A robot thumb's first link is narrow bare metal. This piece gives it a rounded ball, as in a human hand, that objects can lean on.

The link's side is a flat at x = 10.35 mm, 10 mm high (y = ±5). It has M2 threads, 2.4 mm deep, at z = 21.5 and 27, where z runs along the thumb's roll axis, from the point where its swing axis crosses. A cable 1.2 mm thick lies on that flat, along z at y = 3, and must stay free to slide.

The next link turns about a cross axis at z = 38, and its cover's side is at x = 12.75; nothing may touch it.

When the thumb opens against an object, its drive can press on the ball with 3.6 N m/31 mm, about 115 N. Dry rooms, 100 a year; dark, like the palm.

115 N on a hollow shell would dent it, so the ball is a solid lobe, 4.2 mm thick with a rounded outer edge. It is printed in aluminium, which suits the free outline and the number, and painted dark. It weighs 13 g. Sintered PA12 would save 8 g, but it gives too much, as the last sum on the lobe shows.

The lobe starts at x = 13.2, which keeps 0.45 mm from the next link's cover and lets the lobe reach past the joint and hide it. A saddle 10 mm wide and 10.5 long fills the space down to the metal flat. Pressure near the lobe's middle then goes almost straight into the link. If it all falls 10 mm outside the saddle, the lobe bends with 115 × 10 = 1,150 N mm over some 30 mm of width: 13 MPa, well within printed aluminium.

The 0.45 mm gap decides the material. The lobe reaches 26 mm past the saddle toward -y, where the next link lies when the thumb is bent. With 115 N at 16 mm outside the saddle, PA12 of 1,700 MPa would sink by 115 × 16³/(3 × 1,700 × 185) = 0.5 mm, and the lobe would rub on the cover. Aluminium of 70,000 MPa sinks by 0.01 mm. The saddle's face is rubbed flat and kept free of paint, so that it sits firmly on the link.

A groove 1.6 mm wide and deep in the saddle passes the cable with 0.4 mm to spare. It is smoothed and its edges are rounded by hand, since rough printed metal would chafe the cable. Two M2 × 6 screws sit in counterbores at x = 14 and reach 2.35 mm into the metal, nearly the full thread.

The part in build123d (millimetres):

```python
"""Thumb root shell. Solid, since a grasp bears on its lobe; its saddle lies on the whole width of the link's flat.
Printed in aluminium: in PA12 the lobe would sink onto the next link's cover."""

import math
from types import SimpleNamespace as Sizes
from build123d import *

VOLTS, HEAD_EFFICIENCY, IDLE_AMPS = 24, 0.73, 0.02  # of the gear motors, whose planetary heads have three stages
END_PLAY, WASHER_T, GLAND_PITCH, NOSE_GAP = 0.005, 0.5, 0.5, 0.1
SHOULDER_PLAY = 0.02
FORK_PLAY = 0.05
HUB_PROUD = 0.05
SMALL_CORNER = 1.1
FOOT_TOP = -0.9
SHELF_L = 11.2
SENSOR_WALL = 0.6
DRIVER_SETBACK = 0.35
DRIVER_BUS_AT = (1.3, 14.3)


def module_sizes(**given):
    """A module's own sizes, with those that follow from them."""
    s = Sizes(**given)
    s.centres = (s.m * s.teeth + s.worm_d) / 2
    s.lead = math.pi * s.m
    s.lead_angle = math.degrees(math.atan(s.m / s.worm_d))
    s.motor_rpm = s.speed * s.teeth / 6
    s.motor_torque = HEAD_EFFICIENCY * (s.motor_amps - IDLE_AMPS) * VOLTS / math.radians(s.speed * s.teeth)
    s.hub = s.half + s.flange_t + HUB_PROUD
    s.bearing_l = s.half + s.flange_t - s.shoulder - SHOULDER_PLAY
    s.gap = s.hub + FORK_PLAY
    s.fork = s.hub + s.cheek_t
    s.floor = s.worm_end + END_PLAY + WASHER_T
    s.bush_l = s.floor - s.bush_start
    s.tail = s.worm_end + WASHER_T + s.tail_wall
    s.gland_d = s.bore + GLAND_PITCH
    s.nose_l = s.face - s.gland_end - NOSE_GAP
    s.pin_at = (s.centres - s.nose_d / 2, s.face - s.nose_l / 2)
    s.crown = s.centres + s.motor_d / 2
    s.foot_y = FOOT_TOP - s.foot_h / 2
    s.sole = FOOT_TOP - s.foot_h
    s.sensor_z = s.bearing_d / 2 + SENSOR_WALL
    s.driver_z = s.sensor_z + DRIVER_SETBACK
    s.shelf = s.driver_z + SHELF_L
    s.bus_z = s.driver_z + DRIVER_BUS_AT[1]
    return s


LARGE = module_sizes(
    name="Large", m=0.4, teeth=29, worm_d=4.4, crest_d=5.9, crest_end=2.5, thread_end=3.2, turns=5,
    rated=3, peak=3.6, speed=60, motor_d=12, motor_l=27, head_l=12, motor_g=19, motor_amps=0.85,
    nose_d=10, face=11.6, drive_af=2.5, bore=6.5, journal=4.4, worm_end=6.9, tail_wall=1.5, bush_start=4.4, washer=(3, 4.2), gland_end=9, gland_thread=2.8, gland_key=3,
    half=7.1, bearing_bore=8, bearing_d=12.6, flange_d=13.6, flange_t=0.7, shoulder=4.2, shoulder_d=9.5,
    wheel_w=4.8, magnet_d=11.5, magnet_t=1.5, pin_af=5, pin_fit=0.018, relief_d=5.9, ring_r=7.8, barrel_r=5,
    foot_h=4.8, foot_holes=(10.2, 15.6), screw=2.5, screw_l=18, screw_seat=8.2,
    cheek_t=2.5, cheek_r=5, frame_start=7.1, floor_t=1)
SCREWS = {
    1.6: Sizes(pitch=0.35, hole=1.7, head=3, key=1.5, bore=3.2),
    2: Sizes(pitch=0.4, hole=2.1, head=3.8, key=1.5, bore=4),
    2.5: Sizes(pitch=0.45, hole=2.6, head=4.5, key=2, bore=4.8),
    3: Sizes(pitch=0.5, hole=3.2, head=5.5, key=2.5, bore=6),
    4: Sizes(pitch=0.7, hole=4.3, head=7, key=3, bore=7.6),
    6: Sizes(pitch=1, hole=6.6, head=10, key=5, bore=10.5),
}
METACARPAL_L = 38
CABLE_GROOVE_W = 1.6
SEAM = 0.1
THENAR_OUTLINE = ((15.5, 10), (12, -3), (19, -13), (26, -27), (32, -31), (42, -23), (50, -13), (49, 0), (43, 12), (35, 19), (21.5, 20.5))  # z, y
THENAR_MIDDLE = (31, -2)
THENAR_ROWS = ((13.2, 1), (14.4, 0.99), (16, 0.86), (17, 0.6), (17.4, 0.3))  # x, size of the outline there
THENAR_SCREWS = (21.5, 27)
THENAR_SADDLE = (19, 29.5)
THENAR_CABLE_Y = 3
THENAR_SEAT = 14


def belt(*circles):
    """The face inside a belt that runs counter-clockwise round circles (u, v, radius); a negative radius is an inside corner, 0 a sharp one."""
    runs = []
    for (u0, v0, r0), (u1, v1, r1) in zip(circles, circles[1:] + circles[:1]):
        heading = math.atan2(v1 - v0, u1 - u0) - math.asin((r1 - r0) / math.hypot(u1 - u0, v1 - v0))
        way, out = Vector(math.cos(heading), math.sin(heading)), Vector(math.sin(heading), -math.cos(heading))
        runs.append((Vector(u0, v0) + out * r0, Vector(u1, v1) + out * r1, way))
    edges = []
    for (start, end, way), (following, _, _) in zip(runs, runs[1:] + runs[:1]):
        edges.append(Edge.make_line(start, end))
        if (following - end).length > 1e-6:
            edges.append(Edge.make_tangent_arc(end, way, following))
    return Face(Wire(edges))


def panel(u0, u1, v0, v1, r=0):
    """A rectangle by its sides, with corners of radius r."""
    return belt((u0 + r, v0 + r, r), (u1 - r, v0 + r, r), (u1 - r, v1 - r, r), (u0 + r, v1 - r, r))


def across(face, x0=-40, x1=40):
    """Extrudes a side view (y, z) from x0 to x1."""
    return Solid.extrude(face.moved(Plane.YZ.offset(x0).location), (x1 - x0, 0, 0))


def turned(*points):
    """A half section (radius, z), ready to revolve about z."""
    return Face(Wire.make_polygon([(r, 0, z) for r, z in points]))


def stepped_hole(*steps):
    """The room of a hole along z, from (diameter, z from, z to) of each of its steps."""
    return Solid.revolve(turned((0, steps[0][1]), *((d / 2, z) for d, z0, z1 in steps for z in (z0, z1)), (0, steps[-1][2])), 360, Axis.Z)


def along_x(y, z):
    return Plane.YZ.location * Pos(y, z)


z0, y0 = THENAR_MIDDLE
outline = lambda x, size: Wire([Edge.make_spline([Vector(x, y0 + (y - y0) * size, z0 + (z - z0) * size) for z, y in THENAR_OUTLINE], periodic=True)])
rim, r = THENAR_ROWS[0][0], CABLE_GROOVE_W / 2
with BuildPart() as shell:
    add(Solid.make_loft([outline(*row) for row in THENAR_ROWS]))
    add(across(panel(-LARGE.cheek_r, LARGE.cheek_r, *THENAR_SADDLE, SMALL_CORNER), LARGE.fork, rim))
    add(across(panel(THENAR_CABLE_Y - r, THENAR_CABLE_Y + r, 0, METACARPAL_L), 0, LARGE.fork + CABLE_GROOVE_W), mode=Mode.SUBTRACT)
    with Locations(*(along_x(0, z) for z in THENAR_SCREWS)):
        add(stepped_hole((SCREWS[2].hole + SEAM, 0, THENAR_SEAT), (SCREWS[2].bore + SEAM, THENAR_SEAT, 20)), mode=Mode.SUBTRACT)

result = shell.part
```
